Needed: the foremost cross member of a patrol robot's welded steel frame, which carries the bumper. 200 a year.

Positions are in mm from the robot's centre line.

- It lies on the two side rails, each 30 wide, with their middles 185 out.
- Two 30 mm square stubs, 150 out on either side, are welded to its front face and back up the bumper.
- The bumper's two arms, 4 thick sheet, lie on its top face. Each is held by two M6 screws, 125 and 175 out, and must come off for repair. The screws go in from above.
- Running into a wall at walking speed pushes 3.6 kN rearward through the two stubs together.
- A foot on the bumper presses down with 500 N, 120 ahead of the member's axis.
- Rain and wheel spray.

The stubs and arms want flat faces, and the foot twists the member, so a closed square tube suits both. I use S235, 30 × 30 × 1.5 mm, sawn to 400 mm so that it ends flush with the rails' outer faces.

The wall's push bends it between stub and rail: 1.8 kN × 35 mm = 63 Nm, or about 42 MPa. Even if one end takes all of the foot's 60 Nm, this section sees only 60,000 / (2 × 28.5² × 1.5) = 25 MPa of shear. So the thin wall is enough.

It is too thin for an M6 thread, though. Four 9 mm holes in the top wall take rivet nuts, set from outside. They lie on the middle of the face, where the push from ahead hardly stresses the metal. A jig places them, and the frame is powder coated after welding.

CAD program (FreeCAD, mm):

```python
"""Front tube, about its own middle. Its length lies along x here, but across the robot; z is up."""

import FreeCAD as App
import Part
from FreeCAD import Vector

SIDES = (1, -1)  # left, right
RIVET_NUT = {4: 6, 6: 9}  # holes for rivet nuts


def both(spots):
    return [(x, side * y) for side in SIDES for x, y in spots]


ARM_Y = 150
TUBE, TUBE_WALL, LIGHT_WALL, TUBE_R = 30, 2, 1.5, 3  # the side rails have the heavy wall, this member the light one
RAIL_Y = 185
RAIL_FRONT = 190
BUMPER_SCREWS = both([(RAIL_FRONT - TUBE / 2, y) for y in (ARM_Y - 25, ARM_Y + 25)])


def pad(start, end, size, radius):
    """Square bar along x, with its long edges rounded."""
    length = end - start
    bar = Part.makeBox(length, size, size, Vector(start, -size / 2, -size / 2))
    return bar.makeFillet(radius, [e for e in bar.Edges if abs(e.Length - length) < 1e-6])


def holes(z, d, depth, spots):
    return [Part.makeCylinder(d / 2, depth, Vector(x, y, z)) for x, y in spots]


FRONT_TUBE_L = 2 * RAIL_Y + TUBE
TUBE_TOP = TUBE / 2 - TUBE_WALL


def tube(start, end, wall):
    return pad(start, end, TUBE, TUBE_R).cut(pad(start, end, TUBE - 2 * wall, TUBE_R - wall))


member = tube(-FRONT_TUBE_L / 2, FRONT_TUBE_L / 2, LIGHT_WALL)
member = member.cut(holes(TUBE_TOP, RIVET_NUT[6], TUBE_WALL, [(y, 0) for _, y in BUMPER_SCREWS]))

result = member
Part.show(result)
```
